A lifting eye folds into a pocket in the top of a flooded underwater vehicle. The pocket needs a floor and side walls, so that hooks and fingers don't meet the flotation and batteries around it. Heights are from the hull axis, widths from the centreline.

Two lifting plates run along the pocket with their undersides at height 92, centred 45 each side. They have M5 threads from below, 40 from each end of the pocket. Cross ribs close its ends, 260 apart. The folded eye comes down to height 92.6. Battery flotation below rises to 89.5 on the centreline; its top is round, with that radius about the hull axis. The edge of the skin's opening lies 72.3 out at height 136.

No hoisting load passes through the part, only knocks from a hook. It lives in seawater. One per vehicle, 12 vehicles a year.

Floor and walls make a plain channel, so it is cut from 2 mm sheet and bent twice. 5052 takes a 3 mm inside radius and stands seawater; a powder coat protects it further.

Height is tight. The floor's upper face lies against the lifting plates at 92, which leaves 0.6 mm under the folded eye. Its lower face is at 90, 0.5 mm above the flotation. A thicker sheet would use up that half millimetre, so 2 mm it is.

The walls stand 140 apart inside and end at height 135. They meet the edge of the skin's opening with about 1 mm to spare, so there is no wide gap for a hook's tip. The channel is 258 long, 1 mm short of the rib at each end, and water drains there.

Four M5 screws from below hold it to the plates. Their button heads hang 2.75 mm under the floor, down to 87.25; the round top of the flotation has fallen to 80 there, so they clear it.

CAD program (CadQuery, mm):

```python
"""Recess liner."""

import cadquery as cq

RECESS = (-28, 28, 2275, 2535)
MOUNT_X = 45
MOUNT_YS = (102, 126)
SHELF = (MOUNT_YS[0] - 10, MOUNT_YS[0] + 10)
LINER_X = 70
CHEEK_L = RECESS[3] - RECESS[2]
CLEAR = {3: 3.4, 4: 4.5, 5: 5.5, 6: 6.6, 8: 9}

LINER_SCREW_ZS = (40, CHEEK_L - 40)
LINER_T, LINER_BEND, LINER_TOP = 2, 3, 135
LINER_SCREWS = [(x, z) for x in (MOUNT_X, -MOUNT_X) for z in LINER_SCREW_ZS]


def channel(half_width, bottom, bend):
    """A block up to the liner's top, with its two lower long edges rounded."""
    return (
        cq.Workplane("XY", origin=(0, bottom, 1))
        .box(2 * half_width, LINER_TOP - bottom, CHEEK_L - 2, centered=(True, False, False))
        .edges("|Z and <Y")
        .fillet(bend)
    )


liner = channel(LINER_X + LINER_T, SHELF[0] - LINER_T, LINER_BEND + LINER_T).cut(
    channel(LINER_X, SHELF[0], LINER_BEND)
)
liner = (
    liner.copyWorkplane(cq.Workplane("XZ", origin=(0, SHELF[0] - LINER_T, 0)))
    .pushPoints(LINER_SCREWS)
    .hole(CLEAR[5], LINER_T)
)

result = liner
```
